Two of these work side by side in a clamp's toggle, facing each other, and 2,000 are needed a year. Each joins two pins 38 mm apart.

Measure from the first pin's axis. Its seat is 13.03 mm across, and its shoulder has a 0.5 mm root radius. The second pin's seat is 16.03 mm. Both pins are pressed in and must not turn in the link. Between the first pin's shoulder and the roller outside it there is 3.95 mm.

The arm's hub, 26 mm in diameter, swings past one edge in the link's own plane. At its closest, its centre is 14 mm along the link and 18.1 mm to the side.

Each link pushes with 4.8 kN when clamping and must stand 25 kN statically. It runs in grease.

A flat plate in compression is all this needs: 42CrMo4, laser-cut, hardened to 50 HRC, then ground on both faces and in the eyes. At 3.8 mm thick it leaves 0.15 mm to the roller.

The hub's edge comes to 5.1 mm from the line of centres, so a straight-sided bar as wide as the eyes would hit it. The link is waisted to 9.2 mm, which clears by about 0.5 mm. The waist is cut on both edges, so that one piece serves either side.

The waist carries 25,000 / (9.2 × 3.8) = 715 MPa, well within the hardened steel. Taken as a pin-ended strut of that section, its Euler load is about 60 kN; yielding sets in first, and the limit is nearer 40 kN.

Both eyes keep 3 mm of metal round the pin for the press fit. Their inner edges have a 0.5 mm lead-in, which starts the pins and clears the root radius.

CAD program (CadQuery, mm):

```python
"""Link."""

import math
import cadquery as cq

LINK = 38
CRANK_SEAT = 16
CROSS_SEAT = 13
CROSS_ROOTS = (0.5, 0.8)  # ground radii where the cross pin steps down to the links, and to the rollers
LINK_T = 3.8
LINK_LEAD = CROSS_ROOTS[0]
EYE_R, CRANK_EYE_R, WAIST, WAIST_R, WAIST_ENDS = 9.5, 11, 9.2, 13.5, (14.3, 21)  # the waist clears the arm's hub


def flank(eye_r, reach):
    """Ends of the line from an eye to the hollow of the waist, whose centre is `reach` along from the eye."""
    across = WAIST / 2 + WAIST_R
    way = math.atan2(across, reach) + math.acos((eye_r + WAIST_R) / math.hypot(reach, across))
    u, v = math.cos(way), math.sin(way)
    return (eye_r * u, eye_r * v), (reach - WAIST_R * u, across - WAIST_R * v)


LINK_EYES = [(0, CROSS_SEAT), (LINK, CRANK_SEAT)]


def link_outline():
    start, end = WAIST_ENDS
    half = WAIST / 2
    (x0, y0), (x1, y1) = flank(EYE_R, start)
    (u3, y3), (u2, y2) = flank(CRANK_EYE_R, LINK - end)
    x2, x3 = LINK - u2, LINK - u3
    return (
        cq.Workplane("XY")
        .moveTo(x0, y0)
        .lineTo(x1, y1)
        .tangentArcPoint((start, half), relative=False)
        .lineTo(end, half)
        .tangentArcPoint((x2, y2), relative=False)
        .lineTo(x3, y3)
        .threePointArc((LINK + CRANK_EYE_R, 0), (x3, -y3))
        .lineTo(x2, -y2)
        .tangentArcPoint((end, -half), relative=False)
        .lineTo(start, -half)
        .tangentArcPoint((x1, -y1), relative=False)
        .lineTo(x0, -y0)
        .threePointArc((-EYE_R, 0), (x0, y0))
        .close()
    )


link = link_outline().extrude(-LINK_T)
for x, d in LINK_EYES:  # chamfered on the inner face, where the pins enter
    link = link.faces(">Z").workplane(origin=(x, 0, 0)).cskHole(d, d + 2 * LINK_LEAD, 90)

result = link
```
